This cap closes the lower end of a small air cylinder and stops the piston's return stroke. Heights are from the cylinder's base.
- The seat is 21 mm across up to 4.5 high, then narrows at 20° a side to the 20 mm bore at 5.9.
- A circlip under the cap has its upper face at 2.6.
- An air port opens in the bore's wall from 15 to 17 high and must stay free.
- The piston's underside stops at 18, on a polyurethane washer 14 x 10 x 1.5 mm that the cap carries.
- The joint must be tight at 8 bar, and at 12 bar in the proof test.
- It comes out for service and sees moist air. Low mass matters.
- 6,000 are needed a year.

At 12 bar the air pushes the cap onto its circlip with 1.2 x 314 = 377 N. That is little, so aluminium 6061-T6 will do, turned in two chuckings and anodised against moisture.

The rim is 20.92 mm across. Above it a 20° cone matches the seat and keeps the cap from being pushed into the bore. A 19.92 mm plug carries the O-ring in a groove 1.2 mm deep; a 1.5 mm cord is squeezed by 20%. The plug ends at 10.6 mm, below the port. From there a 17 mm boss leaves a 1.5 mm ring of space for the air and carries the washer.

The washer is stretched over a 10.6 mm bead. The bead is 1 mm high, so the piston meets only polyurethane. A recess 13 mm across and 11 mm deep saves about 4 g and leaves 2.3 mm under the seal groove.

CAD program (FreeCAD, mm):

```python
"""Rear cap. Z runs up from its outer face, which lies 2.6 above the cylinder's base."""

from math import radians, tan

import FreeCAD as App
import Part
from FreeCAD import Vector

EDGE = 0.3  # lead-in of small holes and shaft ends
BORE_D = 20
BORE_LEAD_ANGLE = 20
CAP_SEAT_D, CAP_SEAT_TOP, LEAD_ANGLE = 21, 4.5, 30  # wider than the cap's O-ring, which passes the circlip's groove untouched
CLIP_Z = 1.6
BORE_EDGE = 0.5
PISTON_Z = 18
CAP_GROOVE_D = 17.6
CAP_GROOVE_W = 2
CAP_GROOVE_Z = 3.5
CAP_PLUG_TOP = 8  # the plug carries the O-ring in the bore, and ends below the air port
CAP_PLAY, CAP_END_PLAY, CAP_BOSS_D, CAP_RECESS_D, CAP_RECESS_H = 0.08, 0.15, 17, 13, 11
BUMPER_BORE = 10
BUMPER_T = 1.5
BARB_D, BARB_H, BARB_NECK, BARB_EDGE = 10.6, 1, 0.5, 0.2  # a bumper is stretched over this bead
CLIP_T = 1
LEAD_H = (CAP_SEAT_D - BORE_D) / 2 / tan(radians(BORE_LEAD_ANGLE))
CAP_Z = CLIP_Z + CLIP_T
CAP_D, CAP_H = CAP_SEAT_D - CAP_PLAY, PISTON_Z - BUMPER_T - CAP_Z
CAP_LAND = CAP_SEAT_TOP - CAP_Z - CAP_END_PLAY


def turned(outline):
    """Revolves an outline of (radius, height) about Z."""
    points = [Vector(r, 0, z) for r, z in outline]
    half = Part.Face(Part.makePolygon(points + points[:1]))
    return half.revolve(Vector(0, 0, 0), Vector(0, 0, 1), 360)


def barb(z):
    """The spigot for a bumper, on a face at z: a neck, then a bead with its lead-in."""
    neck, bead, top = BUMPER_BORE / 2, BARB_D / 2, z + BARB_H
    return turned([(0, z), (neck, z), (neck, z + BARB_NECK), (bead, z + BARB_NECK), (bead, top - BARB_EDGE), (bead - BARB_EDGE, top), (0, top)])


def cap_outline():
    """(radius, height) from the outer face up; the cone keeps the cap from being pushed into the bore."""
    cap, plug, boss = CAP_D / 2, (BORE_D - CAP_PLAY) / 2, CAP_BOSS_D / 2
    nose = BORE_EDGE / tan(radians(LEAD_ANGLE))
    return [(cap - EDGE, 0), (cap, EDGE), (cap, CAP_LAND), (plug, CAP_LAND + LEAD_H), (plug, CAP_PLUG_TOP - nose),
            (plug - BORE_EDGE, CAP_PLUG_TOP), (boss, CAP_PLUG_TOP), (boss, CAP_H)]


cap = turned([(0, 0), *cap_outline(), (0, CAP_H)])
cap = cap.fuse(barb(CAP_H)).removeSplitter()
low, high = CAP_GROOVE_Z, CAP_GROOVE_Z + CAP_GROOVE_W
cap = cap.cut(turned([(CAP_GROOVE_D / 2, low), (CAP_SEAT_D / 2, low), (CAP_SEAT_D / 2, high), (CAP_GROOVE_D / 2, high)]))
recess = CAP_RECESS_D / 2
cap = cap.cut(turned([(0, 0), (recess + EDGE, 0), (recess, EDGE), (recess, CAP_RECESS_H), (0, CAP_RECESS_H)]))

result = cap.removeSplitter()
Part.show(result)
```
